Between a strain wave reducer and its motor sits a spur stage that needs a housing. Measure from the motor-side face of the reducer's fixed ring, toward the motor. That ring is 85 mm across and 10 mm thick, with sixteen M4 clearance holes on a 75 mm circle, and M4 holes tapped 10 mm deep lie behind it; a 63 mm cup flexes inside it, and the hub of the wave generator, 25 mm across, stands out 5.2 mm toward the motor. The input shaft's bearing, 28 x 8 mm, lies from 9.2 to 17.2 mm. A gear 61.2 mm across runs from 25.2 to 32.2 mm, and the heads of the motor's screws reach out to a radius of 56 mm just beyond it. A cover with a 114 mm pilot closes the housing at 40.2 mm, by six M3 screws on a 121 mm circle. Reaction torque is up to 78 N m, in vacuum. Two a year.

What matters is that ring, bearing and cover share one axis, so all three seats are turned in one piece of 6061. A 4 mm lip, bored 85.03 mm, centres the case on the reducer's ring. The bearing sits in a 28 mm bore against a shoulder of 24 mm.

The gear room is bored 114 mm for the cover's pilot, and that also clears the motor's screw heads by about 1 mm. A 7 mm wall round it leaves metal on both sides of the M3 threads. Toward the reducer the outside drops to 96 mm, as nothing there needs more.

Sixteen M4 x 35 screws go from the gear room through 17.2 mm of case and the 10 mm ring, and leave nearly 8 mm of thread beyond. They share 78 N m as 130 N each, which friction between the clamped faces holds easily. The case is anodised.

The part in CadQuery (millimetres):

```python
"""Gear case. Z runs from the motor toward the reducer, and the motor-side face of the reducer's ring lies at z = -115.8."""

import cadquery as cq

CLEAR = {3: 3.4, 4: 4.5, 5: 5.5, 6: 6.6}
PITCH = {3: 0.5, 4: 0.7, 5: 0.8, 6: 1, 16: 2}
CUP_D = 63
SPLINE_Z = -105.8
SPLINE_D = 85
SPLINE_W = 10
SPLINE_PCD = 75
SPLINE_SCREWS = 16
BALL_OD = 28
BALL_W = 8
BALL_OUTER = 24
GEAR_CASE_D, GEAR_ROOM_D, GEAR_FLOOR_Z, GEAR_RIM_Z, COVER_PCD = 128, 114, -133, -156, 121


def drill(d, depth, pcd, count, z, start=0):
    """A ring of round cutters that rise from z."""
    return (
        cq.Workplane("XY", origin=(0, 0, z))
        .polarArray(pcd / 2, start, 360, count)
        .circle(d / 2)
        .extrude(depth)
    )


SPLINE_END_Z = SPLINE_Z - SPLINE_W
TOP_Z = SPLINE_END_Z + 4
FLANGE_Z = GEAR_FLOOR_Z + 5
BALL_END_Z = GEAR_FLOOR_Z + BALL_W
CASE_R = GEAR_CASE_D / 2
ROOM_R = GEAR_ROOM_D / 2
NECK_R = (SPLINE_D + 11) / 2
SEAT_R = (SPLINE_D + 0.03) / 2
CUP_R = (CUP_D + 3) / 2

# The closed half section (radius, z), with its chamfers
GEAR_CASE = [
    (CASE_R - 0.5, GEAR_RIM_Z),
    (CASE_R, GEAR_RIM_Z + 0.5),
    (CASE_R, FLANGE_Z - 1),
    (CASE_R - 1, FLANGE_Z),
    (NECK_R, FLANGE_Z),
    (NECK_R, TOP_Z - 0.5),
    (NECK_R - 0.5, TOP_Z),
    (SEAT_R + 0.5, TOP_Z),
    (SEAT_R, TOP_Z - 0.5),
    (SEAT_R, SPLINE_END_Z),
    (CUP_R, SPLINE_END_Z),
    (CUP_R, BALL_END_Z + 2),
    (BALL_OUTER / 2, BALL_END_Z + 2),
    (BALL_OUTER / 2, BALL_END_Z),
    (BALL_OD / 2, BALL_END_Z),
    (BALL_OD / 2, GEAR_FLOOR_Z + 0.5),
    (BALL_OD / 2 + 0.5, GEAR_FLOOR_Z),
    (ROOM_R, GEAR_FLOOR_Z),
    (ROOM_R, GEAR_RIM_Z + 0.5),
    (ROOM_R + 0.5, GEAR_RIM_Z),
]

result = (
    cq.Workplane("XZ")
    .polyline(GEAR_CASE)
    .close()
    .revolve(360, (0, 0, 0), (0, 1, 0))
    # Screws into the spline
    .cut(drill(CLEAR[4], SPLINE_END_Z - GEAR_FLOOR_Z, SPLINE_PCD, SPLINE_SCREWS, GEAR_FLOOR_Z))
    # Blind tapped holes for the cover: the thread, then the deeper tap drill
    .cut(drill(3, 8, COVER_PCD, 6, GEAR_RIM_Z, 30))
    .cut(drill(3 - PITCH[3], 8 + 3 * PITCH[3], COVER_PCD, 6, GEAR_RIM_Z, 30))
)
```
